A battery aircraft is switched off by pulling a plug at its tail. This wall holds the socket. Positions are from the wall's centre.
- Socket: its body passes through from inside, 20.9 × 10.2 mm, with two corners on one short side bevelled by 2.5 mm. Behind it is a flange 38 × 14 mm, 4 mm thick, with M3 threads 15 mm to each side.
- Pull and push on the plug: allow 50 N by hand, before and after every flight.
- Frame plates above and below: 21 mm apart, 3 mm thick, with slots 8.15 × 3.3 mm centred 8 mm to each side.
- Side walls: inner faces 40 mm apart.
- Rear propellers: their tips pass 26 mm to each side and 38 mm above. They must be stopped by radio, and stand still, before a hand goes to the plug.
- The socket must not fit the wrong way round, since its bevelled side is minus, which belongs on the aircraft's right.
- Dry outdoor use; 250 a year.

The flange sits inside, so a pull on the plug presses it against the wall and the screws are spared. They carry only the push when the plug goes in.

The wall is 3 mm plywood, cut by laser, which makes a keyed window as easily as a round hole. The window follows the socket's section with 0.3 mm all round, 21.5 × 10.8 mm, bevels included, so the socket enters the wall one way only. Above and below it 5.1 mm of wood remains. The 3.4 mm screw holes leave 2.5 mm to the window and 3.1 mm to the wall's ends.

Four tabs lock the wall into the plates: two of 8 × 3 mm in section and, on the bevelled side, two of 6 × 3 mm. Even without help from the glued edges, 50 N over 84 mm² is a shear of 0.6 MPa. The tips are tapered to find their slots.

The tabs differ because a wall with equal ones can itself be glued in turned round, and the socket then sits with minus on the left. The shorter tabs need shorter slots: the plates' designer is asked to cut this wall's slot on the aircraft's right, in both plates, 6.15 mm long instead of 8.15 mm, about the same middle. An 8 mm tab can't enter it, since even its tapered tip is 6.4 mm wide. In slots that are all 8.15 mm long, the wall would still go in either way round.

The part in FreeCAD (millimetres):

```python
"""Tail wall, drawn flat about its centre: y is up in the aircraft, and z = 0 is the outer face."""

import FreeCAD as App
import Part
from FreeCAD import Vector

PLY = 3
SLOT_PLAY = 0.3
TAB_LEAD_IN = 0.8
WALL_H = 21
NOSE_HALF = 23
TAIL_TABS = [(-8, 6), (8, 8)]  # (middle, length); shorter on the bevelled side, so that the wall can't be glued in turned round
M3_CLEAR = 3.4
XT90_W = 20.9
XT90_T = 10.2
FLANGE_PITCH = 30


def polygon_face(points):
    corners = [Vector(x, y, 0) for x, y in points]
    return Part.Face(Part.makePolygon(corners + corners[:1]))


def wall(start, end, tabs):
    """A strip that stands between the plates, with tapered tabs into each of them."""
    strip = Part.makeBox(end - start, WALL_H, PLY, Vector(start, -WALL_H / 2, 0))
    tab_solids = []
    for middle, length in tabs:
        x, y, c = length / 2, WALL_H / 2 + PLY, TAB_LEAD_IN
        tab = polygon_face([
            (middle - x + c, -y), (middle + x - c, -y),
            (middle + x, -y + c), (middle + x, y - c),
            (middle + x - c, y), (middle - x + c, y),
            (middle - x, y - c), (middle - x, -y + c),
        ])
        tab_solids.append(tab.extrude(Vector(0, 0, PLY)))
    return strip.multiFuse(tab_solids).removeSplitter()


def end_wall():
    half = NOSE_HALF - PLY - SLOT_PLAY / 2
    return wall(-half, half, TAIL_TABS)


def xt_sketch(width, thickness, inset=0):
    """The keyed section of an XT60 or XT90; its bevelled side is minus."""
    x, y = width / 2 - inset, thickness / 2 - inset
    c = 2.5 - inset / 2
    return polygon_face([(-x + c, -y), (x, -y), (x, y), (-x + c, y), (-x, y - c), (-x, -y + c)])


# Carries the power socket
blank, window = end_wall(), xt_sketch(XT90_W, XT90_T, -SLOT_PLAY)
tail = blank.cut(window.extrude(Vector(0, 0, PLY)))
for x in (-FLANGE_PITCH / 2, FLANGE_PITCH / 2):
    tail = tail.cut(Part.makeCylinder(M3_CLEAR / 2, PLY, Vector(x, 0, 0)))

result = tail
Part.show(result)
```
